The rotor hub of a chocolate spinning machine is a greased gear case 62 mm deep, and this part closes the side that faces the machine. From the rotor's axis: four arm blocks, 70 mm wide, lie crosswise between 130 and 246 mm out, each with M6 threads 24 mm either side of its centre line at 150 and 234 mm. Between them, four rim pieces of 300 mm outside diameter have one M6 thread each at 132 mm. Two 5 mm dowels stand 3.5 mm out of opposite blocks, at 168 mm out and 24 mm aside. A fixed 75 mm sleeve passes through the middle, with a 75 x 90 x 6 shaft seal. The bevel gears inside must be seen and greased through an M16 x 1.5 plug. The hub overhangs and is shaken, so mass counts, and it is wiped daily. We need 40 a year.

Grease must stay in and dirt must find no pockets, so the outside stays flat but for the plug: twenty countersunk screws, and dowel holes that don't go through. The plate is 6061 aluminium, 6.35 mm thick, which takes the 6 mm seal flush and leaves 2.8 mm of straight hole below each countersink. In steel it would be almost three times as heavy.

The laser cuts the outline, a 300 mm disc with four arms that end flush with the blocks. The places that need accuracy are machined afterwards: the 90 mm seal bore, and two dowel holes reamed to 5.02 mm, 4 mm deep, with 1.7 mm left under them. The dowels centre the seal on the sleeve, which clearance holes of 6.6 mm could not do. The plug's hole lies 62 mm out, between two arms, with 9 mm of metal to the seal.

CAD program (CadQuery, mm):

```python
"""Rear plate."""

from math import atan2, cos, degrees, hypot, radians, sin
import cadquery as cq

CLEARANCE = {4: 4.5, 5: 5.5, 6: 6.6, 8: 9.0, 10: 11.0, 12: 14.0, 16: 16.5, 22: 22.5}
SINK_D = 13.6                   # countersink for ISO 10642 M6
LEAD_IN = 0.5                   # chamfer on the seal's bore
HUB_D = 300
STAR_T = 6.35
ARM_W = 70
ARM_TIP = 246
STAR_CORNER, STAR_FILLET = 2, 3
ARM_SCREWS_R, ARM_SCREWS_W, RIM_SCREW_R = (150, 234), 48, 132
HUB_SEAL = (75, 90, 6)
DOWEL_D = 5
DOWEL_R = 168
DOWEL_SOCKET = (5.02, 4)
REAM_STOCK, REAM_SHORT = 0.2, 0.6
PORT_AT = (62, 45)              # radius and angle of the plug through which the gears are seen and greased


def polar(radius, angle):
    return radius * cos(radians(angle)), radius * sin(radians(angle))


def circle_of(diameter, count, start=0):
    return [polar(diameter / 2, start + 360 * k / count) for k in range(count)]


def dowel_hole(diameter, depth):
    """A blind reamed hole down from z = 0, with the rest of its flat-bottomed pilot."""
    pilot, floor = (DOWEL_D - REAM_STOCK) / 2, -depth - REAM_SHORT
    points = [(0, 0), (diameter / 2, 0), (diameter / 2, -depth), (pilot, -depth), (pilot, floor), (0, floor)]
    return cq.Workplane("XZ").polyline(points).close().revolve(360, (0, 0), (0, 1))


def arm(length, width):
    return cq.Workplane("XY").box(length, width, STAR_T, centered=(True, True, False)).edges("|Z").fillet(STAR_CORNER)


BLOCK_SCREW_POINTS = [(x * ARM_SCREWS_W / 2, r) for r in ARM_SCREWS_R for x in (-1, 1)]
STAR_SCREW_POINTS = [polar(hypot(x, r), degrees(atan2(r, x)) + 90 * k) for k in range(4) for x, r in BLOCK_SCREW_POINTS] + circle_of(2 * RIM_SCREW_R, 4, 45)
BLOCK_DOWEL_POINTS = [(x * ARM_SCREWS_W / 2, DOWEL_R) for x in (-1, 1)]
FRONT_DOWEL_POINTS = [polar(hypot(x, r), degrees(atan2(r, x)) + 90 * k) for k in range(4) for x, r in BLOCK_DOWEL_POINTS]
REAR_DOWEL_POINTS = FRONT_DOWEL_POINTS[::4]
bore = HUB_SEAL[1]
holes = [polar(*PORT_AT)]
diameter = 16
dowels = REAR_DOWEL_POINTS

part = (
    cq.Workplane("XY")
    .circle(HUB_D / 2)
    .extrude(STAR_T)
    .union(arm(2 * ARM_TIP, ARM_W))
    .union(arm(ARM_W, 2 * ARM_TIP))
    # the corners between the hub and the arms
    .edges("|Z")
    .filter(lambda e: abs(hypot(e.Center().x, e.Center().y) - HUB_D / 2) < 0.01)
    .fillet(STAR_FILLET)
)
part = (
    part.faces(">Z")
    .workplane(origin=(0, 0, STAR_T))
    .pushPoints([(0, 0)])
    .cskHole(bore, bore + 2 * LEAD_IN, 90)
    .pushPoints(STAR_SCREW_POINTS)
    .cskHole(CLEARANCE[6], SINK_D, 90)
    .pushPoints(holes)
    .hole(diameter)
)
socket = dowel_hole(*DOWEL_SOCKET).rotate((0, 0, 0), (1, 0, 0), 180)
for x, y in dowels:
    part = part.cut(socket.translate((x, y, 0)))

result = part
```
